The last reducer of a welding robot stands on the front of its wrist. This part holds it down and shields it. Heights are from the wrist body's front face.

- Reducer flange: 120 mm across, 6 mm thick, with holes for six M4 screws evenly spaced on a 108 mm circle, one of them in line with the middle of the body's pad. The wrist body has the threads.
- Reducer case: 93 mm across, up to 27 mm.
- A tool flange of 76 mm turns in front, from 31 mm up.
- The wrist folds between two prongs 128 mm apart.
- The body's raised pad, 32 mm wide and 71 mm from the axis at the top, should carry on over this part.
- A setting gauge needs a 4 mm hole at 54 mm radius, a quarter turn anticlockwise from the pad's middle as seen from the front.
- The reducer's peak torque is 25 N m. Spatter flies at it from the front.
- Yearly need: 300.

Seat, bores and rim are all round, so I turn the cap from 6061 tube and mill the outside lugs afterwards.

It is 125 mm across, which leaves 1.5 mm to each prong, and its front stands at 32 mm. A 120.1 mm recess takes the reducer's flange. The cap presses on that flange and stops 0.1 mm short of the wrist body, so the screws always clamp the reducer. Six M4 screws at 2 N m give about 15 kN. With friction of 0.15 at 54 mm radius they hold some 120 N m against the 25 N m peak.

In front the bore narrows to 78 mm. That leaves 1 mm round the turning flange and overlaps it by 1 mm in height, so spatter meets only a narrow gap.

The milled rim carries the pad on and has a pointed lug beside it. Both stop 7 mm above the joint, where the chuck's jaws grip. The cap's pad is 70 mm from the axis, 1 mm lower than the body's. One side runs out into the lug; the other edge is 18 mm from the pad's middle, where the body's is at 16 mm, so a small step shows. To line up, the pad must be 1 mm higher and that edge 2 mm further in.

CAD program (CadQuery, mm):

```python
"""Wrist cap."""

import math
import cadquery as cq

NIP = 0.1
CLEAR = {3: 3.4, 4: 4.5, 5: 5.5, 6: 6.6, 8: 9, 10: 11, 12: 13.5}
SINK = {3: 6.5, 4: 8, 5: 10, 6: 11, 8: 15, 10: 18, 12: 20}


def polar(r, angle):
    return r * math.cos(math.radians(angle)), r * math.sin(math.radians(angle))


def lean(height, angle):
    return height * math.tan(math.radians(angle))


def zero_hole(x, y, z):
    """A 4 mm hole, 5 mm deep, for the pin of a setting gauge."""
    r, core, depth, drilled = 2, 1.9, 5, 7
    profile = [(0, 0), (r, 0), (r, -depth), (core, -depth), (core, -drilled), (0, -drilled - lean(core, 20))]
    return cq.Workplane("XZ", origin=(x, y, z)).polyline(profile).close().revolve(360, (0, 0), (0, 1))


CAP_D = 125
CAP_H = 32
CAP_BOLT_M, CAP_BOLT_PCD, CAP_BOLT_GRIP = 4, 108, 27
CAP_LUGS = [(0, 0, CAP_D / 2), (-29, -67, -10), (-15, -67, 3), (15, -67, 3), (*polar(72, -40), 3)]  # the body's pad runs on over the cap, and out into a pointed lug
CAP_LUG_Z, CAP_EDGE = 7, 3  # they stop short of the joint, where the jaws hold the cap
TWIST_FLANGE = 120
TWIST_FLANGE_T = 6
TWIST_D = 93
TWIST_L = 27
FLANGE_D = 76
CAP_ZERO = (54, 0, CAP_H)  # its gauge sits in the tool flange's pilot and on its dowel


def broken(profile):
    """A profile's corners; a third number at a corner is its chamfer."""
    points = []
    for before, corner, after in zip([profile[-1], *profile], profile, [*profile[1:], profile[0]]):
        if len(corner) == 2:
            points.append(corner)
            continue
        for other in (before, after):
            part = corner[2] / math.dist(corner[:2], other[:2])
            points.append((corner[0] + part * (other[0] - corner[0]), corner[1] + part * (other[1] - corner[1])))
    return points


def wrap(circles):
    """The arcs (start, middle, end) of an outline drawn tight round circles (x, y, r), anticlockwise; r < 0 is a hollow."""
    turns = [math.atan2(b[1] - a[1], b[0] - a[0]) + math.acos((b[2] - a[2]) / math.dist(a[:2], b[:2])) for a, b in zip(circles, [*circles[1:], circles[0]])]
    arcs = []
    for (x, y, r), start, end in zip(circles, [turns[-1], *turns], turns):
        sweep = (end - start) % math.tau if r > 0 else -((start - end) % math.tau)
        arcs.append([(x - r * math.cos(start + k * sweep), y - r * math.sin(start + k * sweep)) for k in (0, 0.5, 1)])
    return arcs


def band(at, circles):
    first, *others = wrap(circles)
    outline = at.moveTo(*first[0]).threePointArc(first[1], first[2])
    for start, middle, end in others:
        outline = outline.lineTo(*start).threePointArc(middle, end)
    return outline.close()


CAP_PROFILE = [(TWIST_FLANGE / 2 + 0.05, NIP, 0.5), (CAP_D / 2, NIP, 0.5), (CAP_D / 2, CAP_H, CAP_EDGE), (FLANGE_D / 2 + 1, CAP_H, 0.5), (FLANGE_D / 2 + 1, TWIST_L + 1), (TWIST_D / 2 + 0.5, TWIST_L + 1),
               (TWIST_D / 2 + 0.5, TWIST_FLANGE_T), (TWIST_FLANGE / 2 + 0.05, TWIST_FLANGE_T)]


def make_wrist_cap():
    lugs = (
        band(cq.Workplane("XY", origin=(0, 0, CAP_LUG_Z)), CAP_LUGS)
        .moveTo(0, 0)
        .circle(CAP_D / 2 - 1)
        .extrude(CAP_H - CAP_EDGE - CAP_LUG_Z)
    )
    return (
        cq.Workplane("XZ")
        .polyline(broken(CAP_PROFILE))
        .close()
        .revolve(360, (0, 0), (0, 1))
        .union(lugs)
        .faces(">Z")
        .workplane(origin=(0, 0, CAP_H))
        .polarArray(CAP_BOLT_PCD / 2, 30, 360, 6)
        .cboreHole(CLEAR[CAP_BOLT_M], SINK[CAP_BOLT_M], CAP_H - CAP_BOLT_GRIP)
        .cut(zero_hole(*CAP_ZERO))
    )


result = make_wrist_cap()
```
